In a tricycle's parking brake a hand lever turns on a vertical pivot and moves two 8 mm rods, which lie in one line to the left and right. Your part carries the pivot, stops the rods turning and ends their travel.

Datum: the pivot's axis, at the height of the rods' axis. An upright 4 mm pin, 3.95 mm as made, stands in each rod, 13.5 mm out when the brake is off. It moves 8 mm outward, and 2 mm inward past the lever's crest. Free height: from the rods' tops at 4 mm to the rollers' undersides at 7.8 mm. The pivot is held by an M5 screw. Steel plates to weld to stand 42 mm to each side and 12 mm behind.

Someone may press the lever's end down with 100 N, 82 mm behind the pivot; it then tips over an edge at 16 mm. Greased, outdoors, 400 a year.

A flat plate fits the 3.8 mm gap: 3 mm thick, with room above and below. It measures 84 × 24 mm, so it touches the plates at both ends and along its rear edge, and is welded there.

The pressed lever pulls on the pivot with 100 × 66 / 16 = 412 N. Taken as a beam welded only at its ends, the plate sees 412 × 84 / 8 = 4,330 Nmm, and 156 MPa beside the centre hole. S355 steel leaves a factor of two there; S235 would leave 1.5.

Two straight slots, 14 × 4.6 mm, guide the pins. Because they are straight, the rods can't turn. Their ends stop a pin 8 mm out and 2 mm in from its rest place. The centre hole is 5.5 mm, for the M5 screw. All of it is one laser-cut outline, without a die, and the faces that the pins rub on are masked from the paint.

CAD program (CadQuery, mm):

```python
"""Brake bridge. Its slots keep the rods from turning and end their travel.

The rods run along y. The plate's underside is at z = 0, 4.5 mm above the rods' axis.
"""

import cadquery as cq

CLEAR = {5: 5.5, 6: 6.6, 8: 8.5, 10: 10.5}
ROD_TRAVEL = 8
PIN_D = 4
PIN_AT = 13.5
GUIDE_T = 4
GUIDE_YS = (44, 256)
BRIDGE_T = 3
BRIDGE_HALF = 12
DETENT = 1.5

inner, outer, end = PIN_AT - DETENT - 0.5, PIN_AT + ROD_TRAVEL, GUIDE_YS[0] - GUIDE_T / 2

result = (
    cq.Workplane("XY")
    .rect(2 * BRIDGE_HALF, 2 * end)
    .circle(CLEAR[5] / 2)
    .pushPoints([(0, (inner + outer) / 2), (0, -(inner + outer) / 2)])
    .slot2D(outer - inner + PIN_D, PIN_D + 0.6, 90)
    .extrude(BRIDGE_T)
)
```
